We need a bracing piece for each corner of a patrol robot's welded chassis, 40 a year. Heights are from the floor, x is from the robot's centreline.

- Inboard: a vertical battery-bay wall, outer face at x 110, from 60 up to 215.
- Above: a rail's underside at 215, x 175 to 205.
- Inside face: a horizontal caster pad butts on it, 150 to 160 high, from x 110 outward.
- Outside face: a removable bumper plate lies on it, up to x 140, 50 to 132 high. It is held by one M8 screw at x 126, height 118.
- The caster swivels about x 200, 55 mm inside the inner face. Below 136 it sweeps a 77 mm radius. Its top plate, 4 mm thick, is screwed up under the pad from x 159 to 241, and ends 4 mm short of the inner face.

Loads: 1.3 kN up from the caster; 2.2 kN pull on the screw. Indoors, sometimes wet.

One flat plate can tie wall, rail and pad together and still give the bumper plate a seat. I cut it by laser from 10 mm S235 and weld it in. Ten millimetres holds eight turns of M8, so no nut is needed behind it.

The outline follows the caster. Below the pad the plate stops at x 140, flush with the bumper plate. That corner is √(60² + 55²) = 81 mm from the swivel, 4 mm outside the sweep. Above, it steps out to x 220 with its lower edge at 145. This is 9 mm over the turning fork and 5 mm under the pad, which leaves room for a weld from x 110 to 155. Further out a 5 mm bead would foul the caster's top plate, 4 mm away, so there the pad is welded from above only.

From there the outer edge rises upright to 170, then slopes in to the rail's outer face at 215. At x 150 the plate is 70 mm deep: 1,300 N × 50 mm / 8,167 mm³ is only 8 MPa.

The model, in CadQuery:

```python
"""Bay flange. Stands out from the mouth of a bay: it braces a caster pad against the long rail, and takes the bumper carrier."""

import cadquery as cq

CASTER_X = 200
CASTER_HEIGHT = 150
HEAVY = 10
PLATE = 6
FLOOR_Z = 50
TUBE = 30
RAIL_X = 190
RAIL_Z = 215
WALL_X = 104
CARRIER = (280, 82)
CARRIER_SCREWS = (126, 118)


def holes(sketch, d, spots):
    """Round holes in the open sketch."""
    return sketch.pushPoints(spots).circle(d / 2)


root, tip, shelf = WALL_X + PLATE, CASTER_X + 20, CASTER_HEIGHT - 5
outline = (
    cq.Workplane("XZ")
    .polyline([
        (root, FLOOR_Z), (CARRIER[0] / 2, FLOOR_Z), (CARRIER[0] / 2, shelf - 10), (CARRIER[0] / 2 + 10, shelf),
        (tip, shelf), (tip, shelf + 25), (RAIL_X + TUBE / 2, RAIL_Z), (root, RAIL_Z),
    ])
    .close()
)
flange = holes(outline, 8, [CARRIER_SCREWS]).extrude(HEAVY / 2, both=True)

result = flange
```
